A noisy bowl feeder stands inside a round hood. This panel closes the hood between two posts on the hopper's side. Angles run anticlockwise about the bowl's axis, heights from the deck.

- The right post, 40 mm square, stands at 0°, 249 mm out. Its outer face has upright slots, 5 mm wide, 10 mm off its middle.
- The rear post, also 40 mm square, stands at 70°, 253.5 mm out. 10 mm outside its middle, it holds a rubber channel with a 1.3 mm gap, 5 mm deep, facing the panel. Its cap begins at 448 mm.
- Inside, a base plate reaches 261 mm radius. Its tongue, 84 mm wide and 15 mm high, passes under the panel at 54°.
- Outside, the hopper's arm stands on that tongue, from 283 mm outward.
- Beside the arm, toward the right post, stands a loose storage bin, from 262 mm outward as measured along the tongue, and 161 to 283 mm up. It lifts straight off.
- The lid's underside is at 458 mm, with 2 mm of rubber beneath it.
- The panel must hold back noise, and come off sideways past the arm, by hand.
- 100 a year.

Weight stops noise, so I choose steel: 1.5 mm of DC01 weighs 11.8 kg/m², against 4 for aluminium of that thickness. It is laser cut, rolled to 265 mm outside radius and powder coated. That leaves 2.5 mm to the base plate. At 456 mm high, it reaches the rubber under the lid.

Only one edge needs latches. The far edge runs 4 mm into the rear post's rubber channel, which grips it. At the near end, two toggle latches hook into the right post's slot. Their rivet holes lie at 12.2°, in pairs about 62 and 410 mm up. The bin must be lifted off first, as the panel's 265 mm radius can't pass it at 262 mm. Unlatched, the panel then swings off that post and draws out sideways.

The tongue would block that path. The bottom is therefore cut away 15 mm high, from 2 mm before the tongue right through to the far edge. A notch only as wide as the tongue would leave a tab that catches on it. A small notch at the top of the far edge leaves 2 mm under the post's cap, and 2 mm beside it. Cut only in line with the post's side, its upright edge would touch the cap, and the powder coat would make it press. Cut back 1 mm, it would still touch whenever the panel is pushed to the channel's floor, 1 mm past its place.

The model, in OpenSCAD:

```openscad
// Side panel.

$fn = 96;
EPS = 0.01;

SLOT_MOUTH = 5;  // slot I5
SLOT_LIP = 1.8;
LEG_Z = 80;
LEG_L = 500;
DECK_Z = LEG_Z + LEG_L;
DECK_T = 8;
DECK_TOP = DECK_Z + DECK_T;
BASE_T = 15;
TONGUE_L = 378;
TONGUE_W = 84;
POST = 40;
POST_L = 448;
RIGHT_POST = [249, 0];
REAR_POST_TURN = 70;  // the wall parts beside the hopper arm, so that its panels come off past it
WALL_R = 265;
WALL_T = 1.5;
WALL_H = 456;
TUCK = 4;
NOTCH_PLAY = 2;
RIVET_HOLE = 3.1;
LATCH_Z = [650, 998];
LEVER_PIVOT = [-4, 0, 14];
HOOK_PIVOT = [-6.5, 0, 3.5];
HOOK_L = 58;
LATCH_T = 1.5;
LATCH_RIVET_Y = 6;
HOPPER_TURN = 54;

function polar(radius, angle) = radius * [cos(angle), sin(angle)];

POST_ANGLE = asin(POST / 2 / (WALL_R - WALL_T));
SIDE_START = REAR_POST_TURN - POST_ANGLE;
TUCK_TURN = SIDE_START + TUCK / WALL_R * 180 / PI;
NOTCH_TURN = HOPPER_TURN - asin((TONGUE_W / 2 + NOTCH_PLAY) / WALL_R);
CAP_TURN = REAR_POST_TURN - asin((POST / 2 + NOTCH_PLAY) / (WALL_R - WALL_T));  // clears the side of the rear post's cap
SIDE_NOTCHES = [  // turn, low, high
    [NOTCH_TURN, -EPS, BASE_T],
    [CAP_TURN, POST_L - NOTCH_PLAY, WALL_H + EPS]
];

// The edge that a hook bears on: under the lip of the nearer slot, in the post's outer face.
CATCH = RIGHT_POST + [POST / 2 - SLOT_LIP, POST / 4 + SLOT_MOUTH / 2];

// The angle at which the latches sit, so that their hooks reach that edge.
HOOK_PIN = LEVER_PIVOT + HOOK_PIVOT;
PIN = [WALL_R + HOOK_PIN[2], HOOK_PIN[0]];
REACH = atan2(PIN[1], PIN[0])
    + acos((PIN * PIN + CATCH * CATCH - HOOK_L * HOOK_L) / (2 * norm(PIN) * norm(CATCH)));
LATCH_TURN = atan2(CATCH[1], CATCH[0]) + REACH;

module band() {
    rotate([0, 0, POST_ANGLE])
        rotate_extrude(angle = TUCK_TURN - POST_ANGLE, $fn = 720)
            translate([WALL_R - WALL_T, 0])
                square([WALL_T, WALL_H]);
}

module rivet_holes() {
    for (z = LATCH_Z, s = [-1, 1])
        rotate([0, 0, LATCH_TURN])
            translate([WALL_R + LATCH_T, 0, z - DECK_TOP + s * LATCH_RIVET_Y])
                rotate([0, -90, 0])
                    cylinder(d = RIVET_HOLE, h = 5);
}

module notch(turn, low, high) {
    translate([0, 0, low])
        linear_extrude(high - low)
            polygon([[0, 0], polar(TONGUE_L, turn), polar(TONGUE_L, REAR_POST_TURN)]);
}

difference() {
    band();
    rivet_holes();
    for (n = SIDE_NOTCHES)
        notch(n[0], n[1], n[2]);
}
```
